A laboratory burette has a charging socket and a data socket side by side in its housing. Most of the time neither is in use, and reagent splashes must stay out.

What the cover has to do:
- close two round holes, 10 mm across, 12.5 mm between centres, in a wall 2.5 mm thick;
- reach no deeper than the wall, as the sockets sit right behind it;
- let the user open either socket while the other stays closed;
- not get lost when one socket is in use;
- open with a fingernail and close with a thumb, thousands of times;
- stand dilute acids and alkalis at 15 to 40 °C.

We need 2,000 a year.

Two separate stoppers would soon be lost. I join them in one strip: while one plug is peeled out, the other stays in its hole and holds the cover.

That calls for a soft material that bends often without cracking, so I mould it in silicone. The strip is 1.2 mm thick, thin enough to fold back between the holes. At 25.5 x 13 mm it overlaps each hole by 1.5 mm all round, which gives a fingernail an edge to lift.

The plugs are 10.4 mm across at the strip and 10.2 mm at the tip, so they are squeezed in the 10 mm holes and seal by themselves. A solid plug would be stiff to push in. These are hollow, with a wall of about 1.3 mm that gives way. They are 2.5 mm long, like the wall, and end before the sockets. The plugs taper away from the strip and nothing is undercut, so a simple two-part mould will do.

The part in build123d (millimetres):

```python
"""Socket cover."""

from build123d import *

UP = (Align.CENTER, Align.CENTER, Align.MIN)
WALL = 2.5
JACKS = (-37.5, -25)
JACK_HOLE_D = 10
COVER_W = 13
COVER_T = 1.2

pitch = JACKS[1] - JACKS[0]
with BuildPart() as cover:
    with BuildSketch():
        SlotCenterToCenter(pitch, COVER_W)
    extrude(amount=-COVER_T)
    with GridLocations(pitch, 0, 2, 1):
        Cone(JACK_HOLE_D / 2 + 0.2, JACK_HOLE_D / 2 + 0.1, WALL, align=UP)
        Cylinder(JACK_HOLE_D / 2 - 1.2, WALL, align=UP, mode=Mode.SUBTRACT)

result = cover.part
```
